- The left end wall of a mop drawer under a floor cleaning robot. It carries the motor that turns the sponge by a belt.
- Datum: the sponge's axis, 35 mm above the floor.
- The wringer's axis is 34.9 mm ahead and 16.3 above. Both shafts run in bearings with 18 mm flanges, held in a block on the cheek's outer face. The block's two M4 screws are 52 ahead and 46 behind, 4 below.
- The motor is 36 across, with a 22 mm boss and M3 holes on a 28 mm circle. Its axis is 75 from the sponge's, 12 degrees rearward of upright. It must slide 5 mm in to fit the belt and 2 out to tighten it.
- The drawer's roof is 45 to 47 above the axis. The tunnel's ceiling is 111 above, and the drawer floats up by about 10 there.
- A castor swings to 54.5 behind.
- Belt pull: up to 210 N, 20 mm outboard of this wall.
- Always wet, with cleaner.
- 500 a year.

Everything that this wall carries lies in one plane, so it can be a flat plate: 2 mm stainless 304, laser cut and tumbled, with no coating to wear off in the wet. Roof, tray and rear guard are welded to it.

Two 19 mm holes clear the bearing flanges, and two of 6 mm take weld nuts for the block. The rear edge stops 52 mm behind the axis, 2.5 short of the castor.

Above the roof a tab 44 wide holds the motor. Its top is 94 above the axis, so about 7 mm stay under the ceiling with the drawer at its highest. Boss and screws sit in three slots along the belt's line, each with 7 mm of travel. Below them the belt would bend a plain tab with 210 × 20 / 29.3 = 143 MPa; 304 yields at about 210. Across the slots only 44 - 22.2 - 2 × 3.4 = 15 mm of its width is left, and the stress there would be 210 × 20 / (15 × 2² / 6) = 420 MPa, twice the yield: a plain tab would bend for good when the belt pulls its hardest. So a strip of 304, 2 thick and 10 deep, is welded on edge along each side of its inner face, from the roof to 88 above the axis, past the slots' upper end at 86. The two strips alone carry the load with 4200 / (2 × 2 × 10² / 6) = 63 MPa. The motor slides between them with 1 mm to spare, so their seams run along the outside.

The lower edge clears the floor by 6 mm, and its front corner is cut on a slope to ride over sills.

CAD program (build123d, mm):

```python
"""Drive cheek. The motor slides in its slots to tension the belt.

x runs to the robot's left from its middle, y to its tail, z up from the floor; the sponge's axis lies at y = 200, z = 35."""

import math
from build123d import *

SIDES = (1, -1)  # left, right
CLEAR = {3: 3.4, 4: 4.5, 5: 5.5, 6: 6.6, 8: 8.4, 10: 10.5, 12: 12.5, 16: 16.5}  # clearance holes
WELD_NUT_HOLE = {3: 4.5, 4: 6}
BALL_BEARING = (8, 16, 5, 18, 1.1)  # F688-2RS: bore, outside, width, and its flange across and thick
PULLEY_TEETH = 30
BELT_PITCH = 3
BRUSH_SPAN, MOP_SPAN = [(teeth - PULLEY_TEETH) * BELT_PITCH / 2 for teeth in (90, 80)]
BELT_SLACK, BELT_TAKE_UP = 5, 2  # each motor slides in so far to take its belt, and out to tension it
MOTOR_BOSS = 22
MOTOR_RING = 28
SPONGE_Y = 200
SPONGE_D = 70
SPONGE_Z = SPONGE_D / 2
WRINGER_D, WRINGER_BITE, WRINGER_TURN = 16, 4.5, 25
WRINGER_Y = SPONGE_Y - (SPONGE_Z + WRINGER_D / 2 - WRINGER_BITE) * math.cos(math.radians(WRINGER_TURN))
WRINGER_Z = SPONGE_Z + (SPONGE_Z + WRINGER_D / 2 - WRINGER_BITE) * math.sin(math.radians(WRINGER_TURN))
CHEEK_X = 194
MOP_T = 2
MOP_REAR = 252  # clear of the rear castors, which swing forward to 254.5
END_SCREWS = [(148, 31), (246, 31)]
MOP_ROOF_Z = 80
TRAY_Y = (127.5, 161)
TRAY_Z = 7
MOP_MOTOR_TURN = 12
MOP_MOTOR_Y = SPONGE_Y + MOP_SPAN * math.sin(math.radians(MOP_MOTOR_TURN))
MOP_MOTOR_Z = SPONGE_Z + MOP_SPAN * math.cos(math.radians(MOP_MOTOR_TURN))


def polar(radius, degrees, centre=(0, 0)):
    return centre[0] + radius * math.cos(math.radians(degrees)), centre[1] + radius * math.sin(math.radians(degrees))


def run(points, closed=False):
    """Lines through points (u, v), with an arc at each that has a radius (u, v, r)."""
    corners, count = [Vector(*p[:2]) for p in points], len(points)
    stops = []
    for k, (point, here) in enumerate(zip(points, corners)):
        if len(point) < 3 or not point[2]:
            stops.append((here, None, here))
            continue
        back, on = (corners[k - 1] - here).normalized(), (corners[(k + 1) % count] - here).normalized()
        half = math.radians(back.get_angle(on)) / 2
        reach = point[2] / math.tan(half)
        stops.append((here + back * reach, here + (back + on).normalized() * (point[2] / math.sin(half) - point[2]), here + on * reach))
    edges = []
    for k, (start, middle, end) in enumerate(stops):
        if middle is not None:
            edges.append(Edge.make_three_point_arc(start, middle, end))
        if (closed or k < count - 1) and (stops[(k + 1) % count][0] - end).length > 1e-6:
            edges.append(Edge.make_line(end, stops[(k + 1) % count][0]))
    return edges


def filled(edges):
    face = Face(Wire(edges))
    return face if face.normal_at().Z > 0 else -face


def outline(points):
    """A closed sketch through points, rounded where they have a radius."""
    return filled(run(points, closed=True))


def lengthwise(x):
    """Sketches in y and z; extrudes to the left."""
    return Plane.YZ.offset(x)


def slot_for_belt(width):
    """A slot along x for a motor that is drawn with its belt tight."""
    return Pos((BELT_TAKE_UP - BELT_SLACK) / 2, 0) * SlotCenterToCenter(BELT_SLACK + BELT_TAKE_UP, width, mode=Mode.PRIVATE)


TRAY_LEAD = (12, 8)


def cheek(top, opening):
    """An end of the drawer, with the holes that both ends have."""
    front, low, flange = TRAY_Y[0] - 1, TRAY_Z - 1, BALL_BEARING[3] + 1
    with BuildSketch() as sketch:
        add(outline([(front, low + TRAY_LEAD[1], 2), (front + TRAY_LEAD[0], low, 4), (222, low, 30), (240, 22, 6), (MOP_REAR, 22, 2), *top]))
        for d, points in ((opening or flange, [(SPONGE_Y, SPONGE_Z)]), (flange, [(WRINGER_Y, WRINGER_Z)]), (WELD_NUT_HOLE[4], END_SCREWS)):
            with Locations(*points):
                Circle(d / 2, mode=Mode.SUBTRACT)
    return sketch.sketch


MOP_MOTOR_SCREWS = [polar(side * MOTOR_RING / 2, -MOP_MOTOR_TURN, (MOP_MOTOR_Y, MOP_MOTOR_Z)) for side in SIDES]

STRIP_DEEP, STRIP_TOP = 10, SPONGE_Z + 88  # two strips on edge stiffen the motor's tab past its slots; welded from outside, clear of the motor
roof, high = MOP_ROOF_Z + MOP_T, MOP_MOTOR_Z + 21
top = [(MOP_REAR, roof, 2), (MOP_MOTOR_Y + 22, roof, 3), (MOP_MOTOR_Y + 22, high, 6), (MOP_MOTOR_Y - 22, high, 6), (MOP_MOTOR_Y - 22, roof, 3), (TRAY_Y[0] - 1, roof, 2)]
with BuildPart() as part:
    extrude(lengthwise(CHEEK_X) * cheek(top, None), amount=MOP_T)
    with BuildSketch(lengthwise(CHEEK_X)):
        for width, points in ((MOTOR_BOSS + 0.2, [(MOP_MOTOR_Y, MOP_MOTOR_Z)]), (CLEAR[3], MOP_MOTOR_SCREWS)):
            add([Pos(point) * Rot(0, 0, 90 - MOP_MOTOR_TURN) * slot_for_belt(width) for point in points])
    extrude(amount=MOP_T, mode=Mode.SUBTRACT)
    with BuildSketch(lengthwise(CHEEK_X)):
        with Locations(*[(MOP_MOTOR_Y + side * (22 - MOP_T / 2), roof) for side in SIDES]):
            Rectangle(MOP_T, STRIP_TOP - roof, align=(Align.CENTER, Align.MIN))
    extrude(amount=-STRIP_DEEP)

result = part.part
```
